In two joints of a small rover a gearmotor drives a pinion inside a gear case. The motor has to be held on the end of that case, in line with the pinion's bearing. Four of these parts are needed a year.

Datum: the motor's axis, where it meets the case's flat end face.

- Motor: 10 mm in diameter, 28.7 long, 12 g. It has a threaded nose, M5.5 x 0.5, 2.4 mm long, and gives at most 54 mN m.
- Case end: 26 mm wide, reaching 4.3 mm to one side of the axis and 2.2 to the other.
- In the case, on the line across its width: M2 threads at ±7.2 mm, good for 3.5 mm of screw, and 2 mm dowels at ±10.8 that stand out 2.5 mm.
- The pinion's bearing sits in the case on the same axis, so the motor must return to its place after service.
- M2 cap heads are 3.8 mm across and must clear the motor.

The motor offers only its threaded nose, so the holder is a small plate with an M5.5 x 0.5 thread in the middle. It is 2.5 mm thick: the 2.4 mm nose gets nearly five turns and doesn't reach the case.

Two reamed 2.02 mm holes slide over the dowels and set the motor's axis to the pinion's bearing. The M2 screws in their 2.2 mm holes only clamp. At ±7.2 mm their heads pass the motor by 0.3 mm. The torque is slight: 54 N mm over dowels 21.6 mm apart is 2.5 N. But the joints turn both ways, and in one of them it unscrews the motor from the plate. So the nose is set with low-strength thread locker, which can still be undone for service. Over 2.4 mm of thread the torque asks about 0.5 N/mm² of it, a fraction of what it holds.

The outline is 26 x 8.6 mm with 1 mm corners. It is as wide as the case and lower than the motor, so it takes no extra height, and 1.5 mm of metal remains beside the thread.

It is milled from 7075. Outline and holes come from one set-up, which keeps thread and dowel holes true to each other, and the back is then faced to thickness.

The part in CadQuery (millimetres):

```python
"""Motor plate. The brief's datum lies at (24.5, 0, 8.4): the motor's axis runs along x, with the motor on the +x side, and the plate's width along y."""

import cadquery as cq

PEG_WAY = 2.02
LUG_BOTTOM, LUG_END, LUG_HALF, MOUNT_T, MOUNT_SCREW, MOUNT_PEG = 4.1, 24.5, 13, 2.5, 7.2, 10.8
MOTOR_Z = 8.4
MOTOR_THREAD = 5.5
CLEARANCE = {1.6: 1.8, 2: 2.2, 3: 3.2}

plate = (
    cq.Workplane("YZ", origin=(LUG_END, 0, MOTOR_Z))
    .rect(2 * LUG_HALF, 2 * (MOTOR_Z - LUG_BOTTOM))
    .extrude(MOUNT_T)
    .edges("|X")
    .fillet(1)
)

# The gearhead's thread, and the screws and dowels that hold its plate on the gear case
plate = (
    plate.faces(">X")
    .workplane(origin=(LUG_END, 0, MOTOR_Z))
    .hole(MOTOR_THREAD)
    .pushPoints([(j * MOUNT_SCREW, 0) for j in (-1, 1)])
    .hole(CLEARANCE[2])
    .pushPoints([(j * MOUNT_PEG, 0) for j in (-1, 1)])
    .hole(PEG_WAY)
)

result = plate
```
